- Closes the cell's well in the back of a 250 g hand-held pipette, and hangs the pipette on the user's index finger.
- Datum: drive axis; y backward, z up from the cone ends (mm).
- Recess in the rear shell: floor at y = 23.2, z 201.25 to 244.65; 30.7 wide at the bottom, 31.5 at mid-height, 28.7 near the top. Corner radii about 2 below and 5 above.
- Cell's well: 20.5 × 27.5, centred at z = 224.9. The floor round it can take fastenings.
- Cell: its back is at y = 21. A foam pad, 16 × 20 × 3, fills the gap to the door.
- Finger: about 17 thick, lying against the handle's back (y = 25) below the recess.
- Load: a 50 N snatch, upward, at the far end of whatever rests on the finger.
- Wiped with 70% ethanol; 4 to 40 °C.
- 3,000 a year.

A 50 N snatch on the finger sizes this part. The hook is an arc 3.2 mm thick that leaves 17.5 mm between its end and the handle. Two ribs brace its root as far as y = 30.2. Beyond them the hook is 17.2 mm wide and the load acts 13.7 mm further out: 50 × 13.7 / 29.3 mm³ = 23 MPa, about half of what PC-ABS yields at.

Door and hook are one moulding, so no joint between them carries the snatch. The hook springs from the door's lower edge, where the mould's core can reach up under it without a slide. It narrows toward the tip, which helps it leave the cavity.

The 2 mm plate has 0.15 mm of play all round in its recess, and its flat inside presses the foam pad from 3 to 2.2 mm. Two countersunk screws sit on the centreline at z = 208.6 and 241.2, just clear of the well. The ribs leave 11.4 mm between them, so a screwdriver reaches the lower one.

The part in build123d (millimetres):

```python
"""Battery door."""

from build123d import *

CLEAR_D = 2.5
FLAT_HEAD_D = 3.8
WALL = 2
DOOR_Y, DOOR_SIZE, DOOR_Z, DOOR_SCREW_Z = 23.2, (30.4, 43), 223, (208.6, 241.2)
HOOK_W, HOOK_R, HOOK_T, HOOK_ANGLES, HOOK_CENTRE = 18, 24, 3.2, (3, 62), (DOOR_Y - 0.5, 179.05)


def level(z):
    return Plane.XY.offset(z)


def facing(y):
    """The plane for outlines seen from the front; its normal points at the user."""
    return Plane.XZ.offset(-y)


def turned(*profile):
    """The solid of revolution about z of a closed profile of (radius, z)."""
    return Solid.revolve(Face(Wire.make_polygon([(r, 0, z) for r, z in profile])), 360, Axis.Z)


def outline(points, radii, grow):
    """A face bounded by arcs through points (corner, middle, corner, ...), with its corners rounded, grown all round."""
    ends = [*points, points[0]]
    with BuildSketch(mode=Mode.PRIVATE) as sketch:
        with BuildLine():
            for k in range(0, len(points), 2):
                ThreePointArc(*ends[k:k + 3])
        make_face()
        for corner, radius in zip(points[::2], radii):
            fillet(sketch.vertices().sort_by_distance((*corner, 0))[0], radius)
    arcs = [Edge.make_three_point_arc(*(p + (p - arc.arc_center).normalized() * grow * (1 if bulges(arc, sketch.face()) else -1) for p in (arc @ 0, arc @ 0.5, arc @ 1))) for arc in sketch.edges()]
    face = Face(Wire(arcs))
    return face if face.normal_at().Z > 0 else -face


def bulges(arc, face):
    return face.is_inside(arc @ 0.5 + (arc.arc_center - arc @ 0.5).normalized() * 0.05)


def door_outline(grow=0):
    (w, h), z = DOOR_SIZE, DOOR_Z
    return outline([(w / 2 - 1, z + h / 2 - 1), (0, z + h / 2), (1 - w / 2, z + h / 2 - 1), (-w / 2 - 0.4, z), (-w / 2, z - h / 2), (0, z - h / 2 - 0.1), (w / 2, z - h / 2), (w / 2 + 0.4, z)], (5, 5, 2, 2), grow)


def slab(face, y0, y1):
    """An outline of the face, drawn out from y0 to y1."""
    return Solid.extrude(facing(y0) * face, (0, y1 - y0, 0))


def countersink(x, y, z):
    """Seat and hole for a countersunk screw that enters a face at y from behind."""
    return Pos(x, y, z) * Rot(-90, 0, 0) * turned((0, 1), (FLAT_HEAD_D / 2, 1), (FLAT_HEAD_D / 2, 0), (CLEAR_D / 2, (CLEAR_D - FLAT_HEAD_D) / 2), (CLEAR_D / 2, -2.5), (0, -2.5))


def hook_profile(thickness):
    """The finger hook seen from the side, as (y, z): an arc from the door's lower edge, with a round tip."""
    with BuildSketch(mode=Mode.PRIVATE) as sketch:
        with BuildLine() as spine:
            CenterArc(HOOK_CENTRE, HOOK_R, 90 - HOOK_ANGLES[0], HOOK_ANGLES[0] - HOOK_ANGLES[1])
        SlotArc(spine.edge(), thickness)
    return sketch.face()


with BuildPart() as hook:
    extrude(Plane.YZ * hook_profile(HOOK_T), HOOK_W, both=True)
    with BuildSketch(level(DOOR_Z)):
        Polygon((-HOOK_W / 2, DOOR_Y + 0.5), (HOOK_W / 2, DOOR_Y + 0.5), (HOOK_W / 2 - 2, 55), (2 - HOOK_W / 2, 55), align=None)
    extrude(amount=-50, mode=Mode.INTERSECT)
with BuildPart() as door:
    add(slab(door_outline(), DOOR_Y, DOOR_Y + WALL))
    fillet(door.faces().sort_by(Axis.Y)[-1].edges(), 1)
    add(hook.part)
    for x in (-6.5, 6.5):  # ribs that brace the hook
        for y, width, length in ((DOOR_Y + WALL, 1.6, 29.5), (DOOR_Y + WALL + 5, 1.4, 1)):
            with BuildSketch(facing(y)):
                with Locations((x, DOOR_Z - DOOR_SIZE[1] / 2 + 1)):
                    Rectangle(width, length, align=(Align.CENTER, Align.MIN))
        loft()
    add([countersink(0, DOOR_Y + WALL, z) for z in DOOR_SCREW_Z], mode=Mode.SUBTRACT)

result = door.part
```
